The tension of a line is set by how high its pulley's slider stands, and this block holds the slider up. It sits on the flat end of a vertical slot, 6 mm wide and 7 mm deep, and the slider's foot must rest 4 mm above that end, pressing down with 20 N. Students exchange it by hand from behind for one of another height, so it has to be easy to grasp. Behind the slot a cover leaves 4.4 mm of depth, and one strand of the line runs past there, its near edge 2.35 mm from the slot's middle plane. Forty are needed a year.

Height is the only size that matters to the line, so the block is a plain prism, 4 mm high. It is 5.6 mm wide, which lets it slip into the slot with 0.2 mm on each side, and it fills the 7 mm depth so that the slider's foot is carried all along. The pressure is 20 / (5.6 × 7) = 0.5 MPa, nothing for PLA. Chamfers at the inner end help it in.

A tab behind gives tweezers a hold. It is 2.5 mm wide, so the strand passes with about 1.1 mm to spare, and 4.2 mm long, so the cover closes over it and keeps the block from working out.

Filament printing suits a graded set: another height is another print, with no tool to change. The tab points upward on the printer, and nothing overhangs.

CAD program (FreeCAD, mm):

```python
"""Spacer block. Its height sets the line's tension; tweezers take it by the tab.

The height lies along x here; z runs rearward out of the slot, from 0 at its mouth, where the tab begins.
"""

import FreeCAD as App
import Part
from FreeCAD import Vector

PLAY, LEAD_IN = 0.2, 0.3  # between printed pieces
PLATE_T = 7
SLOT_W = 6
SPACER_H, SPACER_GRIP = 4, 2.5  # the block for 10 N a strand, one of a graded set
BRIDGE_GAP = 4.4

width = SLOT_W - 2 * PLAY
block = Part.makeBox(SPACER_H, width, PLATE_T, Vector(-SPACER_H / 2, -width / 2, -PLATE_T))
end_edges = [e for e in block.Edges if abs(e.CenterOfMass.z + PLATE_T) < 1e-4]
block = block.makeChamfer(LEAD_IN, end_edges)
tab = Part.makeBox(SPACER_H, SPACER_GRIP, BRIDGE_GAP - PLAY, Vector(-SPACER_H / 2, -SPACER_GRIP / 2, 0))

result = block.fuse(tab).removeSplitter()
Part.show(result)
```
